This plate is the floor frame of a therapy machine that is pushed about by hand. It joins an upright column to four castor brackets. Positions are x/y in mm from the column's axis, x toward the patient.

- Column on top: 60 mm square foot, M8 threads at ±15/±15, screwed from below.
- Two stop posts on top, 14 mm round with M6 threads, at 32/52 and −32/−52.
- Four brackets underneath, 80 mm wide and 6 mm thick. Castor stems stand at x −117 and 457, y ±255. Each bracket has two 9 mm holes, at its stem's x ±25 and y ±107, and bends upward from y ±139.
- Castors and pedals sweep 75 mm round their stems.
- Worst load: the machine's whole 810 N on the two front castors, whose wheels can trail 24 mm beyond their stems, held by the column's foot.
- Weight this low down helps stability.
- Indoors, wiped clean. 60 a year.

The plate must carry a bending load from the front castors back to the column, and weight is welcome this low. So it is plain steel sheet, laser-cut, drilled, tapped and powder coated, with no welded frame.

At the column's edge the moment is 810 N × 451 mm = 365 N m. Averaged across 520 × 8 mm that is about 66 MPa. Close to the 60 mm foot it is higher, so that place needs a load test. The 8 mm also gives the M8 bracket screws a full diameter of thread, so no nuts are needed. The plate weighs about 18 kg.

The end strips are 278 mm wide and stop where the brackets start to bend. They reach x −157 and 497, flush with the brackets' sides. The middle is 520 mm wide. Round cut-outs of 100 mm radius about each stem leave 25 mm beyond the sweep of the pedals. Column and posts get plain clearance holes, since their threads are in the parts above.

CAD program (CadQuery, mm):

```python
"""Base plate."""

import math
import cadquery as cq

CLEAR = {3: 3.4, 4: 4.5, 5: 5.5, 6: 6.6, 8: 9, 12: 13}  # ISO 273
BOTH = (-1, 1)
BASE_T = 8
BASE_MID = 170
BASE_L = 654
BASE_W = 520
BASE_CORNER = 10
CASTOR_SPAN = 574
CASTOR_TRACK = 510
CASTOR_ROOM = 100
BRACKET_R = 8
BRACKET_FACE = 108
BRACKET_SCREW_X, BRACKET_SCREW_Y = 25, 148
BASE_END_W = CASTOR_TRACK - 2 * (BRACKET_FACE + BRACKET_R)
POST_X = 32
POST_Y = 52
SLOT_AT = 15

CASTORS = [(BASE_MID + i * CASTOR_SPAN / 2, j * CASTOR_TRACK / 2) for i in BOTH for j in BOTH]
POSTS = [(s * POST_X, s * POST_Y) for s in BOTH]
BASE_BRACKET_HOLES = [(x + s * BRACKET_SCREW_X, y * (1 - 2 * BRACKET_SCREW_Y / CASTOR_TRACK)) for x, y in CASTORS for s in BOTH]

# Middle of the plate, with room for a castor at each corner
side_x = (CASTOR_SPAN - CASTOR_ROOM) / 2
side_y = CASTOR_TRACK / 2 - math.sqrt(CASTOR_ROOM**2 - (CASTOR_SPAN / 2 - side_x) ** 2)
top_y = BASE_W / 2
top_x = CASTOR_SPAN / 2 - math.sqrt(CASTOR_ROOM**2 - (top_y - CASTOR_TRACK / 2) ** 2)
arc_x = CASTOR_SPAN / 2 - CASTOR_ROOM * math.sqrt(0.5)
arc_y = CASTOR_TRACK / 2 - CASTOR_ROOM * math.sqrt(0.5)

middle = (
    cq.Workplane("XY", origin=(BASE_MID, 0, 0))
    .moveTo(side_x, -side_y)
    .lineTo(side_x, side_y)
    .threePointArc((arc_x, arc_y), (top_x, top_y))
    .lineTo(-top_x, top_y)
    .threePointArc((-arc_x, arc_y), (-side_x, side_y))
    .lineTo(-side_x, -side_y)
    .threePointArc((-arc_x, -arc_y), (-top_x, -top_y))
    .lineTo(top_x, -top_y)
    .threePointArc((arc_x, -arc_y), (side_x, -side_y))
    .close()
    .extrude(BASE_T)
    .edges("|Z and (>Y or <Y)")
    .fillet(BASE_CORNER)
)

# Full-length strip between the castors
ends = (
    cq.Workplane("XY", origin=(BASE_MID, 0, 0))
    .rect(BASE_L, BASE_END_W)
    .extrude(BASE_T)
    .edges("|Z")
    .fillet(3)
)

# Column, post and bracket screw holes
result = (
    middle.union(ends)
    .faces(">Z")
    .workplane(origin=(0, 0, 0))
    .rarray(2 * SLOT_AT, 2 * SLOT_AT, 2, 2)
    .hole(CLEAR[8])
    .faces(">Z")
    .workplane(origin=(0, 0, 0))
    .pushPoints(POSTS)
    .hole(CLEAR[6])
    .faces(">Z")
    .workplane(origin=(0, 0, 0))
    .pushPoints(BASE_BRACKET_HOLES)
    .hole(8)
)
```
